Please design the swivel pin of a tow tractor's caster. Heights are above the floor.

It is to be welded to the fork's top plate, which lies from 108 to 114.35 mm and has a 20.3 mm hole. Above it, two 32005 taper bearings (25 mm bore) sit back to back in a housing; the outer ends of their inner rings are at 128 and 218 mm. An end washer with an M10 screw clamps the upper ring; a 1 mm shim between washer and pin sets the preload. A V-ring for a 45 mm shaft seals against the housing's lower end, at 128.

The wheel trails by 35 mm. In the worst case one caster carries 6.1 kN, with 1.5 kN sideways at the floor. Floor dust and water reach the lower end. 400 a year.

Weldability decides the steel: S355 joins to the fork without preheating, where a hardened alloy pin would risk cracks. Every surface is round about one axis, so the pin is turned from bar.

From below:

- A 20 mm spigot centres it in the fork's hole and ends 1 mm inside the plate, which leaves room for a weld underneath.
- A 45 mm collar rests on the plate, carries the V-ring and ends at 128 mm as the lower bearing's seat.
- The 24.99 mm shank slides through both inner rings, so the upper one can move while the preload is set.
- It ends at 217 mm, 1 mm below the top of the upper ring, where the shim lies. The M10 thread is 20 mm deep.

The shank is most stressed at the collar. Trail gives 6.1 x 35 = 214 N m and the side force 1.5 x 128 = 192, at right angles: 287 N m together. Over 1,534 mm³ that is 187 MPa, plus 12 of compression from the 6.1 kN, before the notch effect of the corner. The sum of 199 MPa stays below the yield of S355 bar this thick, about 335, so a single worst load doesn't bend the pin.

The corner between shank and collar has a radius of 0.5 mm, because repeated loads would start a crack in a sharp one. The lower ring's bore has a corner of at least 0.6 mm, so the ring still sits flat. Even with this radius, the notch roughly halves what the shank bears in endless bending, from some 180 MPa to 90. That is about half of the worst load's 187, so the pin bears the worst load now and then, but not all day.

CAD program (CadQuery, mm):

```python
"""Kingpin."""

import cadquery as cq

T6 = 6.35
END_THREAD = 20
SHIM = (12, 18, 1)
SMALL_TAPER = (25, 47, 15, 11.5)
CARTRIDGE_L = 90
FORK_Z = 108
SWIVEL_Z = 128
KINGPIN_COLLAR = 45
PITCH = {3: 0.5, 4: 0.7, 5: 0.8, 6: 1, 8: 1.25, 10: 1.5, 12: 1.75, 20: 2.5}
CORE = {3: 2.5, 4: 3.3, 5: 4.2, 6: 5, 8: 6.8, 10: 8.5, 12: 10.2, 20: 17.5}


top, r, end = FORK_Z + T6, SMALL_TAPER[0] / 2 - 0.005, SWIVEL_Z + CARTRIDGE_L - SHIM[2]
pin = (
    cq.Workplane("XZ")
    .moveTo(0, FORK_Z + 1)
    .lineTo(9.5, FORK_Z + 1)
    .lineTo(10, FORK_Z + 1.5)
    .lineTo(10, top)
    .lineTo(KINGPIN_COLLAR / 2 - 0.5, top)
    .lineTo(KINGPIN_COLLAR / 2, top + 0.5)
    .lineTo(KINGPIN_COLLAR / 2, SWIVEL_Z - 1)
    .lineTo(KINGPIN_COLLAR / 2 - 1, SWIVEL_Z)
    .lineTo(r + 0.5, SWIVEL_Z)
    .tangentArcPoint((r, SWIVEL_Z + 0.5), relative=False)  # the radius clears the corner of the lower ring's bore
    .lineTo(r, end - 1)
    .lineTo(r - 1, end)
    .lineTo(0, end)
    .close()
    .revolve(360, (0, 0, 0), (0, 1, 0))
)

# Blind threads, drilled three pitches deeper.
pin = (
    pin.copyWorkplane(cq.Workplane("XY", origin=(0, 0, end)))
    .pushPoints([(0, 0)])
    .cboreHole(CORE[10], 10, END_THREAD, END_THREAD + 3 * PITCH[10])
)

result = pin
```
